Background: the outside of a drone motor's rotor. The ring holds the magnets and closes their magnetic circuit. Lengths run down from the rim of the motor's lid.

- Lid: an aluminium spigot of 85.48 mm enters the ring for 5 mm. The lid's rim is 88 mm across.
- Magnets: 42, each 5 mm wide, on a circle of 85.35 mm outside, from 5 to 23 mm. Their field is about 0.8 T.
- The motor mount's top is at 31.5 mm; the ring turns above it.
- Outside diameter: 90 mm at most.
- Up to 4,200 rpm and 6 N m, through the joint with the lid.
- Rain, rinse water and crop chemicals.
- Low mass, since six fly on each aircraft. 7,200 a year.

The ring must carry flux, which rules out aluminium. Half of each magnet's flux turns to either side: 2.5 mm x 0.8 T through a 1.3 mm wall gives about 1.5 T, which mild steel carries without saturating. That wall makes the outside 88 mm, flush with the lid.

The bore is 85.4 mm, so the spigot presses in by 0.08 mm. Even against a rigid spigot the hoop stress would be 0.08 / 85.4 x 206 GPa = 193 MPa, below the 235 MPa yield of S235. Adhesive helps to carry the torque. The ring is 25 mm long and reaches 2 mm past the magnets.

It is turned and bored from steel tube, which wastes far less than solid bar. A 0.3 mm chamfer in the bore's upper end leads the lid in; another breaks the lower outer edge. Paint on the outside and the lower end keeps off rust. Once the lid and the magnets are in, the 2 mm of bore below the magnets is painted too, since rain and chemicals reach it; the lid's seat stays bare.

CAD program (CadQuery, mm):

```python
"""Flux ring. z = 0 is its lower end; the lid enters at the top, z = 25."""

import cadquery as cq

BELL_D = 88
RING_BORE = 85.4
RING_H = 25


def profile(*points):
    """Half section of a round piece, as (diameter, z)."""
    return cq.Workplane("XZ").polyline([(d / 2, z) for d, z in points]).close()


ring = profile(
    (RING_BORE, 0),
    (BELL_D - 0.6, 0),
    (BELL_D, 0.3),
    (BELL_D, RING_H),
    (RING_BORE + 0.6, RING_H),
    (RING_BORE, RING_H - 0.3),
).revolve(360, (0, 0, 0), (0, 1, 0))

result = ring
```
